A crawler is lowered into manholes by a rope loop on its back, and this is the lower half of the clamp that anchors the loop's two ends against 230 N upward. From the point under the upper half's middle on a flat, 72 mm wide cover, M3 threads 7 mm deep lie 24 mm to each side, 14 mm forward and 16 mm rearward; the 4 mm rope ends lie 12 mm above the cover and 9 mm off centre, the left one leaving rearward and the right one forward, each with a swaged stop 8 mm thick, its ends rounded to 1.4 mm, that fills 2 to 11 mm from the middle. The upper half, 34 mm wide and 38 mm long, has matching seats, an underside 12.3 mm above the cover and M4 clearance holes at 8 mm left, 9 mm forward and 8 mm right, 12 mm rearward. Two brass M3 × 4 mm button-head screws sit in the lower half's front face, 8 mm above the cover, 2 mm right and 8 mm left of the middle; 120 sets a year work wet and outdoors.

The rope must be held by shape, since friction on a wet plastic coating can't be trusted. Each half therefore has a 4.2 mm groove for each leg and, behind it, an 8.6 mm wide pocket for the stop. The stop's rounded end leaves a flat of only about 4.2 mm² to bear round the groove. At half of 230 N a leg it sees 27 MPa, about a tenth of the alloy's yield strength.

The block matches the upper half, 34 × 38 mm, and is 11.7 mm high. That leaves 0.6 mm between the halves, so the screws squeeze the rope before the metal meets. Their M4 threads go right through the block, in the two corners that the pockets leave free.

A 6 mm flange, 58 × 41 mm, spreads the load to the four M3 screws in the cover, about 58 N each. Two small M3 holes are tapped in the front face.

It is milled from 6061-T6 and hard anodised, because rope and grit rub on it.

The model, in build123d:

```python
"""Loop clamp base. x: left, y: rearward, z: up from the cover.

The origin lies under the middle of the 34 x 38 block, 1.5 forward of the flange's own middle.
"""

from build123d import *

Y = (0, 1, 0)
NZ = (0, 0, -1)
SIDES = (1, -1)
CUT = Mode.SUBTRACT


def mirrored(*points):
    return [(s * p[0], *p[1:]) for p in points for s in SIDES]


CLAMP_LENGTH = 38
LOOP_H = 12
LOOP_D = 4
CLAMP_FEET = mirrored((24, -14), (24, 16))
CLAMP_SCREWS, CLAMP_FACE_SCREWS = [(8, -9), (-8, 12)], [(-2, 8), (8, 8)]
LOOP_X = 9
LOOP_LEG, SWAGE_D, SWAGE_LENGTH = 8, 8, 9
PITCH = {1.6: 0.35, 2: 0.4, 2.5: 0.45, 3: 0.5, 4: 0.7, 5: 0.8, 6: 1, 8: 1.25, 10: 1.5}
CLEARANCE = {1.6: 1.8, 2: 2.4, 2.5: 2.9, 3: 3.4, 4: 4.5, 5: 5.5, 6: 6.6}


def box(x0, x1, y0, y1, r=0):
    with BuildSketch() as sketch:
        w, h = abs(x1 - x0), abs(y1 - y0)
        with Locations(((x0 + x1) / 2, (y0 + y1) / 2)):
            if not r:
                Rectangle(w, h)
            elif 2 * r < min(w, h) - 1e-6:
                RectangleRounded(w, h, r)
            else:
                SlotOverall(max(w, h), min(w, h), rotation=0 if w > h else 90)
    return sketch.sketch


def prism(plane, sketch, amount, mode=Mode.ADD):
    extrude(plane * sketch, amount, dir=plane.z_dir, mode=mode)


def sink(points, way, profile):
    """Takes a profile of (radius, depth) away at each point."""
    tool = Solid.revolve(Face(Wire.make_polygon([(r, 0, z) for r, z in profile])), 360, Axis.Z)
    add([Plane(p, z_dir=way) * tool for p in points], mode=CUT)


def drilled(points, way, d, depth, blind=False, reamed=False):
    r = d / 2
    sink(points, way, [(0, -1), (r, -1), (r, depth), (0, depth + 0.6 * r * blind)])


def tapped(points, way, m, depth, blind=True, pitch=None):
    pitch = pitch or PITCH[m]
    r, core, floor = m / 2, (m - pitch) / 2, depth + 2 * pitch
    end = [(core, depth), (core, floor), (0, floor + 0.6 * core)] if blind else [(0, depth)]
    sink(points, way, [(0, -1), (r, -1), (r, depth), *end])


def on_z(points, z):
    return [(x, y, z) for x, y in points]


def on_y(points, y):
    return [(x, y, z) for x, z in points]


def rope_seats(side):
    """In each half of the clamp: a groove for each leg of the loop, and behind it a pocket for its swaged stop."""
    shoulder, r = CLAMP_LENGTH / 2 - LOOP_LEG, SWAGE_D / 2 + 0.3
    for s in SIDES:
        x = s * LOOP_X
        prism(Plane.XY.offset(LOOP_H), box(x - 2.1, x + 2.1, s * (shoulder - 2), s * 30), side * LOOP_D / 2, CUT)
        prism(Plane.XY.offset(LOOP_H), box(x - r, x + r, s * (shoulder - SWAGE_LENGTH - 0.5), s * shoulder, 1.6), side * r, CUT)


half = CLAMP_LENGTH / 2
with BuildPart() as part:
    prism(Plane.XY, box(-29, 29, -half, half + 3, 2), 6)
    prism(Plane.XY, box(-17, 17, -half, half), LOOP_H - 0.3)
    rope_seats(-1)
    drilled(on_z(CLAMP_FEET, 6), NZ, CLEARANCE[3], 6)
    tapped(on_z(CLAMP_SCREWS, LOOP_H - 0.3), NZ, 4, LOOP_H - 0.3, blind=False)
    tapped(on_y(CLAMP_FACE_SCREWS, -half), Y, 3, 5)

result = part.part
```
